On an articulated sweeper the hopper's front needs a smooth outer cover that tips with it. Positions are from the front axle, the middle plane and the ground. It is held by M6 nuts 557 mm to each side, 1,015 mm behind the axle, 860 and 1,640 high. Side covers begin at 1,052 mm, and a top cover begins 1,718 high; the lower edge line of the sides is 735 high. The cab's flat rear wall stands at 448 mm. The rear body steers ±40° about an upright axis at 680 mm, and the hopper tips 72° about a cross axis at 2,470 mm, 1,290 high. Inside, the hopper narrows from 510 mm each side at 917 mm to 103 mm each side at 566 mm. It sees rain, salt and washing; 200 a year.

Steering gives the plan: a wedge whose flanks run at about 41° to the cab's wall, so that at full lock a flank turns nearly parallel to it. The tip is rounded to 110 mm inside and passes the wall with 10 mm, which is tight, when the machine stands straight. The shoulders are rounded to 150 mm.

Tipping gives the lower edge. Anything below the pivot's 1,290 mm first swings forward. A tip that reached down to 735 mm would move 75 mm ahead and strike the cab. So the front is cut away up to 1,380 mm, and the edge falls in a curve toward the sides. If it fell to 735 mm at the shoulders, that would be enough only up to 36° of lock, where the sides still pass the wall with 6 mm. When the hopper tips at full lock, such low corners swing 93 mm forward and run 23 mm into the wall. So the edge stays at 900 mm round the shoulders, and drops to the sides' 735 mm only at 985 mm, behind the bend. Its nearest points, 431 mm to each side and 799 mm behind the axle, swing 45 mm forward. At full lock they stand at 680 + 73.8 cos 40° − 431.1 sin 40° = 459 mm, and pass the wall with 11 mm. The low strips behind the bend pass it with 29 mm.

The cover is one 3 mm sheet of aluminium 5052, laser-cut and bent to the three large radii. It is light, and soft enough to bend without cracks. The bends stiffen it, so four screws in 6.6 mm holes at its rear edges hold it.

The model, in CadQuery:

```python
"""Nose cover."""

import cadquery as cq

SIDES = (1, -1)  # left, right
CLEAR = {3: 3.4, 4: 4.5, 5: 5.5, 6: 6.6, 8: 9, 10: 11, 12: 13.5, 16: 17.5, 20: 22}  # ISO 273 medium

PANEL, SIDE_X, WEDGE_Y, SHOULDER_Y, WEDGE_R, SHOULDER_R = 3, 557, 425, 913, 110, 150
BELT_Z = 735
COVER_TOP = 1716
SIDE_SEAM = 1050
SHOULDER_LOW, DROP_Y = 900, 985  # the edge stays so high round the shoulders, to pass the cab when the hopper tips at full lock, and drops to the belt there
NOSE_STAYS = [(1015, 860), (1015, 1640)]

# The wedge inside the cover, then the sheet round it, open at the back, top and bottom
cover = (
    cq.Workplane("XY", origin=(0, 0, BELT_Z))
    .polyline([
        (SIDE_X, SIDE_SEAM - 2),
        (SIDE_X, SHOULDER_Y),
        (0, WEDGE_Y),
        (-SIDE_X, SHOULDER_Y),
        (-SIDE_X, SIDE_SEAM - 2),
    ])
    .close()
    .extrude(COVER_TOP - BELT_Z)
    .edges("|Z").edges(">>Y[-2]").fillet(SHOULDER_R)
    .edges("|Z").edges("<Y").fillet(WEDGE_R)
    .faces(">Y or >Z or <Z").shell(PANEL)
)

# Opening in each flank of the wedge
opening = (
    cq.Sketch()
    .polygon([(-10, 0), (640, 0), (640, BELT_Z), (520, 1020), (130, 1380), (-10, 1380), (-10, 0)])
    .vertices(">>X[-2]").fillet(400)
    .reset()
    .vertices(">>X[1]").fillet(60)
    .reset()
)
for s in SIDES:
    along = cq.Vector(s * SIDE_X, SHOULDER_Y - WEDGE_Y, 0).normalized()
    flank = cq.Plane(origin=(0, WEDGE_Y, 0), xDir=along, normal=along.cross(cq.Vector(0, 0, 1)))
    cover = cover.cut(cq.Workplane(flank).placeSketch(opening).extrude(60, both=True))

# Lower edge round the shoulders
cover = cover.cut(
    cq.Workplane("YZ")
    .rect(DROP_Y, SHOULDER_LOW, centered=False)
    .extrude(SIDE_X + 10, both=True)
    .edges(">Y and >Z").fillet(20)
)

# Screw holes for the stays, through both sides
cover = cover.cut(
    cq.Workplane("YZ")
    .pushPoints(NOSE_STAYS)
    .circle(CLEAR[6] / 2)
    .extrude(SIDE_X + 30, both=True)
)

result = cover
```
